A window robot scrubs with two round cloth pads. Each is stretched over a carrier, and the user pulls it off its wheel to wash it. Design the carrier.

Datum: glass z = 0, disc axis, mm.

- Wheel: 96 across. Its foot stands at z 5 and its top edge is at z 12.4. Six keys, 60° apart and 6 wide, reach radius 49.8 from z 5.3 up, with pointed lower ends.
- Pad: cloth 3 thick, 145 across, opening 84 below. It wraps a rounded edge, and its elastic hem closes to 108 at z 12.
- Body above: z 16, and a plug's head down to z 15.2 between 47 and 63 from the axis; not to be touched.
- Torque up to 1.5 N m both ways; the cloth mustn't slip on the carrier.
- On and off by hand, without tools, many times.
- Wet, 0 to 40 °C.
- 200,000 a year.

Torque and grip get separate features, so the springs never carry the drive. Six slots take the wheel's keys; at 1.5 N m each key presses with 1.5 / (6 x 0.048) = 5.2 N. The slots open upward in 45° funnels, so the user need only aim to within about 6 mm.

Between the slots stand six spring fingers, 8 mm wide and about 1.2 mm thick at the root. Their barbs hook 0.4 mm over the wheel's top edge. Over 7.85 mm of length that bends them to 1.5 x 1.2 x 0.4 / 7.85² = 1.2% strain, which ABS stands repeatedly. I expect about 25 N to push on and 50 N to pull off, to be tested.

A 2 mm flange at z 3-5 backs the cloth, and its rim is rounded to 3 mm so the pad wraps smoothly. Under it, 36 small cones bite into the cloth and turn it. Twenty-four ribs stiffen the flange under the hem.

It is injection moulded; a separate tool plate forms the fingers' backs and lifts first, so the barbs can spring off.

The model, in CadQuery:

```python
"""Pad ring. The wheel's keys turn it; six fingers snap over the wheel's edge, on with about 25 N and off with about 50 N."""

import math
import cadquery as cq

WALL = 2.0
PAD_D = 145.0
PAD_H = 12.0
CLOTH = 3.0
PAD_OPENING = 84.0
WHEEL_R = 48.0
Z_WHEEL = 12.4
KEYS = 6
KEY_W = 6.0
KEY_FUNNEL = 4.3
RING_RIBS, RING_PLAY, Z_RING_TOP = 24, 0.2, 14.3
FINGER_W, FINGER_T, FINGER_SLIT, BARB = 8.0, 1.1, 1.2, 0.4  # one spring finger between each two keys
PIPS, PIP_R, PIP_D, PIP_H = 36, 58.0, 1.6, 0.8  # they bite into the cloth and turn it


def sin(degrees):
    return math.sin(math.radians(degrees))


def cos(degrees):
    return math.cos(math.radians(degrees))


def tan(degrees):
    return math.tan(math.radians(degrees))


def peg(d, root, tip, draft=1.0):
    """A boss or a cored hole along z: d across at its root, drafted toward its tip."""
    high = abs(tip - root)
    cone = cq.Solid.makeCone(d / 2, d / 2 - high * tan(draft), high, cq.Vector(0, 0, root), cq.Vector(0, 0, tip - root))
    return cq.Workplane(obj=cone)


def rib(x, y, root, tip, draft=0.6):
    """A rib along z, x by y at its root."""
    plane = cq.Plane(origin=(0, 0, root), xDir=(1, 0, 0), normal=(0, 0, tip - root))
    return cq.Workplane(plane).rect(x, y).extrude(abs(tip - root), taper=draft)


def turned(*points):
    """The points (r, z), revolved about z."""
    return cq.Workplane("XZ").polyline(points).close().revolve(360, (0, 0, 0), (0, 1, 0))


def around(part, radius, count, start=0):
    """Copies of the part, moved out by the radius and spread evenly about z."""
    return (
        cq.Workplane("XY")
        .polarArray(radius, start, 360, count)
        .eachpoint(lambda loc: part.val().moved(loc), useLocalCoordinates=True)
    )


Z_RING = CLOTH + WALL  # the ring's flange, on which the wheel's skirt stands
EDGE_R, EDGE_X = PAD_H / 2, (PAD_D - PAD_H) / 2  # the pad's round edge and its centre

bore, r = WHEEL_R + RING_PLAY, EDGE_R - CLOTH
edge = lambda degrees: (EDGE_X + r * cos(degrees), EDGE_R + r * sin(degrees))
ring = (
    cq.Workplane("XZ")
    .moveTo(*edge(-90))
    .threePointArc(edge(0), edge(65))
    .lineTo(EDGE_X + 0.5, edge(65)[1])
    .lineTo(EDGE_X + 0.3, Z_RING)
    .lineTo(bore + 1.9, Z_RING)
    .lineTo(bore + 1.7, Z_RING_TOP)
    .lineTo(bore + 0.7, Z_RING_TOP)
    .lineTo(bore + 0.1, Z_RING_TOP - 1)
    .lineTo(bore, Z_RING)
    .lineTo(PAD_OPENING / 2, Z_RING)
    .lineTo(PAD_OPENING / 2, CLOTH)
    .close()
    .revolve(360, (0, 0, 0), (0, 1, 0))
)

# ribs under the hem
ring = ring.union(around(rib(EDGE_X - bore, 1.3, Z_RING, edge(65)[1], 1), (bore + EDGE_X) / 2 + 1, RING_RIBS, 7.5))

# slots for the wheel's keys, each under a funnel
half, knee = KEY_W / 2 + RING_PLAY, Z_RING_TOP - KEY_FUNNEL
slot = (
    cq.Workplane("YZ", origin=(bore - 1, 0, 0))
    .polyline([
        (half - 0.1, Z_RING), (half, knee), (half + KEY_FUNNEL, Z_RING_TOP),
        (-half - KEY_FUNNEL, Z_RING_TOP), (-half, knee), (0.1 - half, Z_RING),
    ])
    .close()
    .extrude(3.5)
)
ring = ring.cut(around(slot, 0, KEYS))

# gaps for the fingers
gap = rib(5, FINGER_W + 2 * FINGER_SLIT + 0.2, Z_RING_TOP, Z_RING)
ring = ring.cut(around(gap, bore + 0.5, KEYS, 180 / KEYS))

tip, z = WHEEL_R - BARB, Z_WHEEL + 0.05
finger = turned(
    (bore - 0.1, Z_RING), (bore + FINGER_T, Z_RING), (bore + FINGER_T - 0.15, Z_RING_TOP), (bore + 0.1, Z_RING_TOP),
    (tip, z + BARB + 0.2), (tip, z + BARB), (bore, z - RING_PLAY),
).intersect(rib(5, FINGER_W, Z_RING, Z_RING_TOP).translate((bore, 0, 0)))
ring = ring.union(around(finger, 0, KEYS, 180 / KEYS))

ring = ring.union(around(peg(PIP_D, CLOTH, CLOTH - PIP_H, 30), PIP_R, PIPS))

result = ring
```
